- What it does: gives a robotic mower's driven wheel its grip on wet grass and slopes of 35%.
- Wheel body: glass-filled polypropylene. From the wheel's inner plane outward, its seat tapers from 193.2 mm diameter at 0 to 192.4 mm at 26.2 mm. There a shoulder steps in to 180 mm diameter and runs on to 28.6 mm.
- A trim of 179.4 mm diameter lies inside that shoulder, and its face ends at 30.7 mm. It should not scrape along kerbs.
- The axle is 104 mm above the lawn.
- Torque: 2 N m steady, 4.5 N m when the wheel is blocked, in both directions.
- Room: a body panel passes 37 mm out from the inner plane.
- Sun, water, grass sap and grit; it is never replaced.
- Quantity: 120,000 a year.

A blocked wheel puts 4.5/0.104 = 43 N into the tread, in either direction, and the tyre has to stay on for life. I mould it in TPE straight onto the finished wheel, with a grade that bonds to polypropylene. A stretched-on rubber ring could creep round the rim, and gluing is another operation.

The band is about 3.5 mm thick. It wraps over the rim's outer shoulder, so a kerb can't push it inward. The seat is round and narrows outward, so against turning and coming off outward the tyre relies on the bond. A blocked wheel loads that lightly: even if its 43 N comes in through a single lug, the band spreads it to about 12 by 17 mm of seat, or 0.2 N/mm². The tyre ends 31.5 mm out, 0.8 mm beyond the trim, and meets a kerb first.

Grip comes from lugs 4 mm high, tapering from about 5 mm at the foot to under 3 mm at the tip. They stand in two rows of 15, offset by half a pitch, so a lug meets the ground every 12 degrees or 22 mm. The rows meet at 14 mm, where the mould parts. Each row draws its own way, so the tread needs no slides.

CAD program (CadQuery, mm):

```python
"""Tyre."""

import cadquery as cq

AXLE_Z = 104
TYRE_R = 100
TYRE_W = 31.5
TYRE_PARTING = 14
LUG_COUNT = 15
RIM_R, FACE_R, HUB_R, HUB_WEB, FACE_CONE = 96.6, 90, 22, (12, 15.5), 0.193


def face_z(r):
    return HUB_WEB[1] + FACE_CONE * (r - HUB_R)


def ring(r, z):
    """Picks the circular edge of radius r at height z."""
    return lambda e: e.geomType() == "CIRCLE" and abs(e.radius() - r) < 0.01 and abs(e.Center().z - z) < 0.01


RIM_SEAT = ((FACE_R, face_z(FACE_R)), (FACE_R + 0.1, 26.2), (RIM_R - 0.4, 26.2), (RIM_R, 0))  # the tyre is moulded onto this

tyre = (
    cq.Workplane("XZ")
    .polyline([*RIM_SEAT, (TYRE_R - 0.3, 0), (TYRE_R, TYRE_PARTING), (TYRE_R - 0.3, TYRE_W), (FACE_R, TYRE_W)])
    .close()
    .revolve(360, (0, 0, 0), (0, 1, 0))
)
tyre = tyre.edges().filter(ring(RIM_R - 0.4, 26.2)).fillet(3)
tyre = tyre.edges().filter(ring(TYRE_R - 0.3, 0)).fillet(1)
tyre = tyre.edges().filter(ring(TYRE_R - 0.3, TYRE_W)).fillet(5)

lug = (
    cq.Sketch()
    .polygon([(TYRE_R - 1.5, -3), (AXLE_Z, -1.4), (AXLE_Z, 1.4), (TYRE_R - 1.5, 3), (TYRE_R - 1.5, -3)])
    .vertices(">X")
    .fillet(0.6)
    .reset()
)
parting = cq.Workplane("XY", origin=(0, 0, TYRE_PARTING))
upper_lug = parting.placeSketch(lug).extrude(TYRE_W - 3 - TYRE_PARTING, taper=1)
lower_lug = parting.placeSketch(lug).extrude(1 - TYRE_PARTING, taper=1)

for k in range(LUG_COUNT):
    angle = k * 360 / LUG_COUNT
    tyre = tyre.union(upper_lug.rotate((0, 0, 0), (0, 0, 1), angle))
    tyre = tyre.union(lower_lug.rotate((0, 0, 0), (0, 0, 1), angle + 180 / LUG_COUNT))

result = tyre
```
